A folding toy drone throws out its rotor arms when a latch lets go. Design the spring that does this at one hinge.

Folded position; x outward from the egg's axis, z up, mm:

- Pin: 1.5 across, at x = 15.2, z = 55.
- Room along the pin: 6.2, between two knuckles. A roof lies 1.47 above the pin's axis.
- One end bears on the outer face of a fixed wall, x = 14.3, below z = 50.8.
- The other bears on the inside of the arm's skin, near x = 21, z = 49.5.
- Travel: 90°.
- The arm's weight needs 0.85 N mm when open. The spring must still give at least 2 N mm there, to resist bumps.
- Folded torque stays below 6 N mm, since the arm hits a stop at each opening.
- Dry indoor use; 200,000 a year.

The torque should change little over the 90°, so the spring needs a low rate and much preload. Fifteen coils of 0.35 mm wire, 2.3 mm in mean diameter, give about 1.3 N mm per radian. With 115° of wind left in the open arm that is 2.6 N mm; folded, at 205°, it is 4.7.

The coil is 5.9 mm long and fits between the knuckles. Its outside, 2.65 mm, stays under the roof, and its 1.95 mm bore leaves 0.2 mm around the pin when wound tightest.

Both legs are straight and point downward from the coil. The fixed one is 5 mm long and leans 6.5° to reach the wall; the other, 7.9 mm, reaches the skin.

Bending stress folded is 32 × 4.7 / (π × 0.35³) = 1,120 MPa before the curvature factor, which calls for hard-drawn spring steel. A coiling machine winds it and leaves the legs straight, with no further bends.

The model shows the spring loaded, as it sits in the folded arm: 15.4 turns, 2.3 mm in mean diameter. Made to that shape it would give no torque there. The machine must wind it with 205° less: 14.8 turns, 2.39 mm in mean diameter, with the arm's leg turned 205° from its drawn place in the direction in which the arm opens.

The model, in CadQuery:

```python
"""Arm spring, wound up as in the folded arm. The origin is on the pin's axis, midway along the coil; x points outward and z up."""

import math
import cadquery as cq

EGG_R, EGG_HALF = 26.5, 31.5  # radius and half length
SEAM_Z = 33  # widest line, where the shells meet
WALL = 1.0
HINGE_X = 15.2
HINGE_Z = 55
COIL_WIRE, COIL_R, COIL_TURNS, COIL_PITCH = 0.35, 1.15, 15, 0.36  # the coil fills the gap between the knuckles
FIXED_LEG, LEG_LEAN, ARM_LEG_Z = 5, 6.5, 49.5


def egg_r(z, inset=0.0):
    """Radius of the egg at height z, or of a skin that lies inset below its surface."""
    return (EGG_R - inset) * math.sqrt(1 - ((z - SEAM_Z) / (EGG_HALF - inset)) ** 2)


def coil_geometry():
    """Of the folded arm's spring: the length of the leg that lies on the arm, and the angle through which the wire is wound."""
    aside = COIL_PITCH * (COIL_TURNS + 0.5) / 2
    dx, dz = math.sqrt(egg_r(ARM_LEG_Z, WALL + COIL_WIRE / 2 + 0.02) ** 2 - aside ** 2) - HINGE_X, ARM_LEG_Z - HINGE_Z
    leg = math.sqrt(dx * dx + dz * dz - COIL_R ** 2)
    heading = math.degrees(math.atan2(dz, dx) - math.atan2(COIL_R, leg))
    return leg, 360 * COIL_TURNS + 90 + LEG_LEAN - heading


def coil_path():
    """The spring's wire about the hinge: the fixed leg, the coil and the arm's leg. Folding the arm winds it tighter."""
    leg, wound = coil_geometry()
    length = COIL_PITCH * wound / 360
    lean = math.radians(LEG_LEAN)
    plane = cq.Plane(origin=(0, -length / 2, 0), xDir=(-math.cos(lean), 0, -math.sin(lean)), normal=(0, 1, 0))
    coil = cq.Wire.makeHelix(COIL_PITCH, length, COIL_R).moved(plane.location)
    start, end = (cq.Vector(way.x, 0, way.z).normalized() for way in (coil.tangentAt(0), coil.tangentAt(1)))
    return coil.positionAt(0) - start * FIXED_LEG, coil, coil.positionAt(1) + end * leg


fixed_tip, coil, arm_tip = coil_path()
spring = (
    cq.Workplane(cq.Plane(origin=coil.positionAt(0), normal=coil.tangentAt(0)))
    .circle(COIL_WIRE / 2)
    .sweep(cq.Workplane(obj=coil), isFrenet=True)
)
for end, tip in ((coil.positionAt(0), fixed_tip), (coil.positionAt(1), arm_tip)):
    face = spring.faces("%PLANE").faces(cq.selectors.NearestToPointSelector(end.toTuple())).val()
    spring = spring.union(cq.Workplane(obj=cq.Solid.extrudeLinear(face, tip - end)))

result = spring
```
